The column of a pouring robot has a tall window in which a carriage rises. This piece is the column's wall on one side of that window, and it also houses drives and cables. Datum: its face toward the window, at mid-depth, at the foot; x to the rear, y away from the window, z up.

It stands between a foot plate and a top plate 2,220 mm apart, within 500 mm in x and 210 mm in y. Inside sit a motor 155 mm square (axis x −50, y 100) and a 120 mm gearbox (x −59, y 114), both served through a door opposite the window. Fifteen cables rise outside it at x 100 and must enter near z 115. Seven leave at the rear, near y 110, z 1,190, under a cable carrier's bracket with two screws at y 65 and 155, z 1,248. Two M12 × 1 switches look into the window at x 208, z 582 and 1,838. The arm bends the column with up to 3.7 kNm. Twelve a year.

One folded channel can be wall and housing at once. I cut it from 8 mm S235 by laser, with all openings but the two switch holes in the flat, and fold it to 480 mm deep with legs of 190 mm. The switch holes end 8 mm short of the bend, where folding would pull them oval, so they are drilled and tapped afterwards. The open side takes a door, so motor and gearbox stay within reach.

The legs set the room: behind the 8 mm web, 182 mm is left for the 155 mm motor.

Bending is mild. The channel alone has a section modulus of about 980 cm³, so 3.7 kNm gives 4 MPa. The 8 mm is there for stiffness over 2.2 m and for threads: the switches' M12 × 1 and the bracket's M6 are cut straight into the sheet.

The cables enter through a 100 mm hole and leave through a 124 × 70 mm opening with 15 mm corners. Both are large enough to take an edge trim.

The model, in CadQuery:

```python
"""Cabinet. Its back lies on y = 0; x runs from the column's front to its rear."""

import math
import cadquery as cq

SWITCH_D = 12
TABLE_TOP = 455
PLATE_T = 25
COLUMN_Z = TABLE_TOP + PLATE_T
COLUMN_TOP = 2700
COLUMN_H = COLUMN_TOP - COLUMN_Z
COLUMN_Y, COLUMN_DEPTH, COLUMN_T, COLUMN_BEND = -100, 480, 8, 10
WINDOW_LEFT = -45
CABINET_DEPTH = 190
COLUMN_REAR = COLUMN_Y + COLUMN_DEPTH / 2
WEB_HOLE_Z, WEB_HOLE_D, OUTLET_Z, OUTLET = 595, 100, 1670, (124, 70, 15)  # cable ways
LIFT_X = 140
LIFT_DOWN, LIFT_UP = 40, 1050  # on the lower buffer the level ladle is 67 above the floor
LIFT_LEAD = 90  # the switches trip so far before the buffers; from full speed downward the lift stands in 70, response included
LIFT_SWITCH_Y = 108
ARM_X = 30
ARM_Z = 1220
BAR_GAP = 320
UPPER_BAR = 125
CARRIAGE = cq.Vector(LIFT_X, COLUMN_Y, ARM_Z + UPPER_BAR - BAR_GAP / 2)
ARM_DX = ARM_X - LIFT_X
BOSS_FLATS = 110
WALL_EDGE = -175
BOX_TOP = 1245
CARRIER = (47, 45, 140, 27, (2, 6, 12))
CARRIER_X = -155
CARRIER_OFF = 27
CARRIER_RISE = 54
CARRIER_BOLT = 41
CARRIER_START = cq.Vector(CARRIER_X, COLUMN_REAR + CARRIER_OFF, BOX_TOP + CARRIER_RISE + CARRIER[0] * (CARRIER[4][2] - CARRIER[4][0]))


def channel(wide, deep, t, bend, height):
    """A bent U: its back lies along x, its legs rise along y."""
    outer = cq.Workplane("XY").box(wide, deep, height, centered=(True, False, False)).edges("|Z and <Y").fillet(bend + t)
    inner = (
        cq.Workplane("XY", origin=(0, t, 0))
        .box(wide - 2 * t, deep, height, centered=(True, False, False))
        .edges("|Z and <Y")
        .fillet(bend)
    )
    return outer.cut(inner)


CARRIAGE_HALF = BAR_GAP / 2 + BOSS_FLATS / 2
WALL_KNEE = ARM_DX - BOSS_FLATS / 2 * math.tan(math.pi / 8)
WALL_FLAT = CARRIAGE_HALF + WALL_EDGE - WALL_KNEE  # half the edge of the carriage's wall, which the lift's switches see
LIFT_SWITCH_ZS = [round(CARRIAGE.z + end + way * (WALL_FLAT - LIFT_LEAD)) for end, way in ((-LIFT_DOWN, -1), (LIFT_UP, 1))]
CABINET_SWITCHES = [(LIFT_SWITCH_Y - COLUMN_Y, z - COLUMN_Z) for z in LIFT_SWITCH_ZS]
CARRIER_BOLTS = [CARRIER_START + cq.Vector(side * 45, -CARRIER_OFF, -CARRIER_BOLT) for side in (-1, 1)]

rear = COLUMN_DEPTH / 2
web_hole = cq.Workplane("XZ").center(-COLUMN_Y, WEB_HOLE_Z - COLUMN_Z).circle(WEB_HOLE_D / 2).extrude(-COLUMN_T)
switch_holes = cq.Workplane("XZ").pushPoints(CABINET_SWITCHES).circle(SWITCH_D / 2).extrude(-COLUMN_T)
outlet = (
    cq.Workplane("XY")
    .box(COLUMN_T, OUTLET[0], OUTLET[1])
    .edges("|X")
    .fillet(OUTLET[2])
    .translate((rear - COLUMN_T / 2, WINDOW_LEFT - CARRIER_X, OUTLET_Z - COLUMN_Z))
)
bolt_holes = (
    cq.Workplane("YZ", origin=(rear, 0, 0))
    .pushPoints([(WINDOW_LEFT - p.x, p.z - COLUMN_Z) for p in CARRIER_BOLTS])
    .circle(6 / 2)
    .extrude(-COLUMN_T)
)

cabinet = (
    channel(COLUMN_DEPTH, CABINET_DEPTH, COLUMN_T, COLUMN_BEND, COLUMN_H)
    .cut(web_hole)
    .cut(switch_holes)
    .cut(outlet)
    .cut(bolt_holes)
)

result = cabinet
```
